Two servomotors on a robot's shoulder are cooled by a fan behind each. Design the cover that carries the fan and guards it. Datum: the motor's axis and its rear end face.

- The motor is 200 mm square.
- Two pillars with M5 threads stand on its end, 81 mm above and below the axis, and are 45 mm high.
- Three sides have steel straps, 120 mm wide, whose outer faces lie 101.5 mm from the axis. They run 34.5 mm past the motor's end. Each has two M4 threads, 24.5 mm past the end and 36 mm either side of the middle. The fourth side, the lower one, has none.
- The fan is 120 mm square and 25 mm deep, with M4 threads on a 105 mm square. It weighs 0.24 kg.
- Air must enter at the rear and leave round the motor. Nothing thicker than 10 mm may get in at the rear.
- 300 a year, indoors, in dust.

A flat face on the two pillars carries the fan, and leaves 20 mm between fan and motor for the air to turn outward. Four sides fold forward from the face. Three of them lap over the straps and are screwed there, which stiffens a light shell.

The sides are only 120 mm wide, and the face's corners stand out flat between them. So the corners stay open sideways for the air, and the blank folds four times without any corner to close or weld. The sides also stop 7.5 mm short of the motor's end, which opens a gap on the fourth side only; the straps cover it on the others.

The face's corners are filled out to the full 200 mm square. Cut off, each would leave over 30 mm open at the rear, where the brief allows 10. So the air leaves only sideways, through eight openings of 40 by 45 mm next to the sides: 144 cm² in all, against the 96 cm² that it has round the fan's edge, between fan and motor. A slit beside each fold, 2 mm wide and 6 mm deep, keeps the sheet from tearing there.

From the side, a finger could still reach round the fan's frame to the blades, about 50 mm in, through the 20 mm between fan and motor. So a standard wire guard for a 120 mm fan, at most 10 mm high, goes on the fan's front with four M4 x 8 screws. For these the fan needs its M4 threads in the front too, 8 mm deep, which is asked of whoever chooses the fan.

The grille is a round field of 8 mm square holes at 11 mm pitch. That leaves 3 mm webs, and keeps out what the brief names. DC01 sheet of 1.5 mm folds cleanly at a 1.5 mm radius, and is stiff enough for a quarter-kilogram fan. Laser cutting makes grille and outline in one go; powder coating follows.

The model, in build123d:

```python
"""Fan cowl. Its origin is the middle of its outer face, on the motor's axis and 46.5 mm behind the motor's end; z runs toward the motor, and y down."""

from collections import namedtuple
from math import acos, copysign, cos, hypot, radians, sin, tan
from build123d import *

MOTOR_FACE = 368
COWL_THICK = 1.5
COWL_SIDE = 120
COWL_LAP = 36
PILLAR = 45
PILLAR_OUT = 81
METRIC = {3: (0.5, 3.4, 5.5, 2.5), 4: (0.7, 4.5, 7, 3), 5: (0.8, 5.5, 8.5, 4), 6: (1, 6.6, 10, 5), 8: (1.25, 9, 13, 6), 10: (1.5, 11, 16, 8),
          12: (1.75, 13.5, 18, 10), 16: (2, 17.5, 24, 14), 20: (2.5, 22, 30, 17)}
Motor = namedtuple("Motor", "flange thick flats long spigot circle screw shaft shaft_long key socket_at sockets")
BIG_MOTOR = Motor(192, 16, 200, 272, 180, 215, 12, 38, 80, (-55, 40), 205, (40, 23))
X, Y, Z = Vector(1, 0, 0), Vector(0, 1, 0), Vector(0, 0, 1)
SIDES = (-1, 1)


def polar(r, angle):
    return r * cos(radians(angle)), r * sin(radians(angle))


def corners_of(long, wide):
    return [(sx * long / 2, sy * wide / 2) for sx, sy in ((1, 1), (-1, 1), (-1, -1), (1, -1))]


def facing(at, up):
    """A plane through a point, looking along up."""
    return Plane(at, x_dir=Y if abs(up.X) > 0.99 else X - up * up.X, z_dir=up)


def level(z):
    return Plane.XY.offset(z)


def outline(corners):
    """A face from corners (x, y) or (x, y, radius)."""
    points, stops = [Vector(c[0], c[1]) for c in corners], []
    for k, p in enumerate(points):
        a, b = (points[k - 1] - p).normalized(), (points[(k + 1) % len(points)] - p).normalized()
        r, half = corners[k][2] if len(corners[k]) > 2 else 0, acos(max(-1, min(1, a.dot(b)))) / 2
        stops.append((p + a * (r / tan(half)), p + (a + b).normalized() * (r / sin(half) - r), p + b * (r / tan(half))) if r else (p,))
    edges = []
    for here, there in zip(stops, stops[1:] + stops[:1]):
        if len(here) > 1:
            edges.append(Edge.make_three_point_arc(*here))
        if (here[-1] - there[0]).length > 1e-6:
            edges.append(Edge.make_line(here[-1], there[0]))
    return Face(Wire(edges))


def disc(r, x=0, y=0):
    return Face(Wire.make_circle(r, Plane((x, y, 0))))


def oblong(x0, x1, y0, y1, r=0):
    return outline([(x0, y0, r), (x1, y0, r), (x1, y1, r), (x0, y1, r)])


def centred(long, wide, r=0):
    return oblong(-long / 2, long / 2, -wide / 2, wide / 2, r)


def pierced(face, *windows):
    return Face(face.outer_wire(), [w.outer_wire() for w in windows])


def discs(d, points):
    return [disc(d / 2, x, y) for x, y in points]


def prism(face, plane, start, end, edge=0, draft=0):
    """The face stands at start along the plane's normal, tapers by the draft toward end, and is rounded there."""
    way = plane.z_dir * copysign(1, end - start)
    foot = plane.offset(start) * face
    foot = foot if foot.normal_at().dot(way) > 0 else -foot
    body = Solid.extrude_taper(foot, way * abs(end - start), draft) if draft else Solid.extrude(foot, way * abs(end - start))
    return body.fillet(edge, max(body.faces(), key=lambda f: f.center().dot(way)).edges()) if edge else body


def upright(face, z0, z1, edge=0, draft=0):
    return prism(face, Plane.XY, z0, z1, edge, draft)


Screws = namedtuple("Screws", "plane points d long grip head", defaults=["Screw"])
Sheet = namedtuple("Sheet", "thick face flanges", defaults=[()])
Flange = namedtuple("Flange", "at heading wide angle radius face flanges", defaults=[()])


def folded(thick, face, flanges, frame=Location()):
    """A flat face with its flanges. Each starts from an edge at "at", bends up by its angle, and goes on along its own face's x."""
    solids = [upright(face, 0, thick).moved(frame)] if face else []
    for flange in flanges:
        edge = frame * Pos(*flange.at) * Rot(0, 0, flange.heading)
        axis_z = thick + flange.radius if flange.angle > 0 else -flange.radius
        section = Plane.YZ * oblong(-flange.wide / 2, flange.wide / 2, 0, thick)
        solids.append(Solid.revolve(section, abs(flange.angle), Axis((0, 0, axis_z), -Y * copysign(1, flange.angle))).moved(edge))
        solids += folded(thick, flange.face, flange.flanges, edge * Pos(0, 0, axis_z) * Rot(0, -flange.angle, 0) * Pos(0, 0, -axis_z))
    return solids


def leg(long, wide, *windows, r=4):
    return pierced(outline([(0, -wide / 2), (long, -wide / 2, r), (long, wide / 2, r), (0, wide / 2)]), *windows)


COWL_RADIUS = 1.5
FAN_HOLES = corners_of(105, 105)  # a wire guard is screwed to the fan's front on the same square
COWL_END = MOTOR_FACE + BIG_MOTOR.long + PILLAR + COWL_THICK
PILLAR_SCREWS = Screws(facing((0, 0, 0), -Z), [(0, s * PILLAR_OUT) for s in SIDES], 5, 10, COWL_THICK, "Button screw")  # two pillars on the motor's end carry the face
COWL_HALF = BIG_MOTOR.flats / 2 + COWL_THICK - COWL_RADIUS
GRILLE = [Pos(11 * i, 11 * j) * centred(8, 8) for i in range(-6, 7) for j in range(-6, 7) if hypot(i, j) < 5.9]
# The face is a full square, which closes the corners at the rear, with a slit beside each fold
FOLD_SLIT = [(COWL_HALF - deep, COWL_SIDE / 2 + wide, 0) for deep, wide in ((0, 0), (6, 0), (6, 2), (0, 2))]
FACE_CORNER = [*FOLD_SLIT, (COWL_HALF, COWL_HALF, 4), *[(y, x, r) for x, y, r in FOLD_SLIT[::-1]]]
COWL_FACE = outline([(u, v, r) for k in range(4) for x, y, r in FACE_CORNER for u, v in [((x, y), (-y, x), (-x, -y), (y, -x))[k]]])
STRAP_TURNS = (0, 180, 270)
LAP_HOLE_AT = COWL_END - 22 - MOTOR_FACE
LAP_SCREWS = Screws(level(2 * COWL_THICK), [(LAP_HOLE_AT, s * 36) for s in SIDES], 4, 6, COWL_THICK, "Button screw")
LAP_HOLES = discs(METRIC[4][1], [(COWL_END - MOTOR_FACE - COWL_THICK - COWL_RADIUS - x, y) for x, y in LAP_SCREWS.points])
FAN_COWL = Sheet(COWL_THICK, pierced(COWL_FACE, *GRILLE, *discs(METRIC[4][1], FAN_HOLES), *discs(METRIC[5][1], PILLAR_SCREWS.points)),
                 [Flange(polar(COWL_HALF, a), a, COWL_SIDE, 90, COWL_RADIUS, leg(COWL_LAP, COWL_SIDE, *LAP_HOLES * (a in STRAP_TURNS))) for a in (90, 270, 0, 180)])

with BuildPart() as cowl:
    add(folded(*FAN_COWL))

result = cowl.part
```
